Under the hub of a drone, two upright brackets sit on the landing gear's rails. This part joins their middles, so that they stay parallel when the aircraft lands while drifting.
- The brackets' facing sides are 112 mm apart.
- At each end an M3 screw comes through the bracket on the part's axis and reaches 7.2 mm past that face.
- Load along the axis: up to 49 N, either way.
- It is used outdoors, and 300 are needed a year.

Both neighbours are flat faces with a screw on one line, so a plain round bar does the job. It is turned from aluminium 6061-T6 and cut to 112 mm, the distance between the brackets.

The diameter is 6 mm, which leaves 1.5 mm of metal round each M3 thread. Where the thread is cut, 21 mm² remains, and 49 N makes 2.3 MPa there. Each end is tapped 9 mm deep for a screw that enters 7.2 mm, so the screw clamps the bracket before it can reach the bottom. A small chamfer at each end lets the face sit flat.

CAD program (CadQuery, mm):

```python
"""Bracket tie."""

import cadquery as cq

M3 = 3
M3_CORE = 2.5
SPACER_TAP = 9
TAP_RUN_OUT = 1.5
BRACKET_Y = 60
BRACKET_T = 8
TIE_D = 6


def tapped(body, face):
    """The room of a blind M3 hole, down from the middle of an end face."""
    return (
        body.faces(face)
        .workplane()
        .cboreHole(M3_CORE, M3, SPACER_TAP, depth=SPACER_TAP + TAP_RUN_OUT)
    )


d = TIE_D
length = 2 * BRACKET_Y - BRACKET_T

bar = (
    cq.Workplane("XY")
    .circle(d / 2)
    .extrude(length / 2, both=True)
    .faces("<Z or >Z")
    .edges()
    .chamfer(0.3)
)
for end in (">Z", "<Z"):
    bar = tapped(bar, end)

result = bar
```
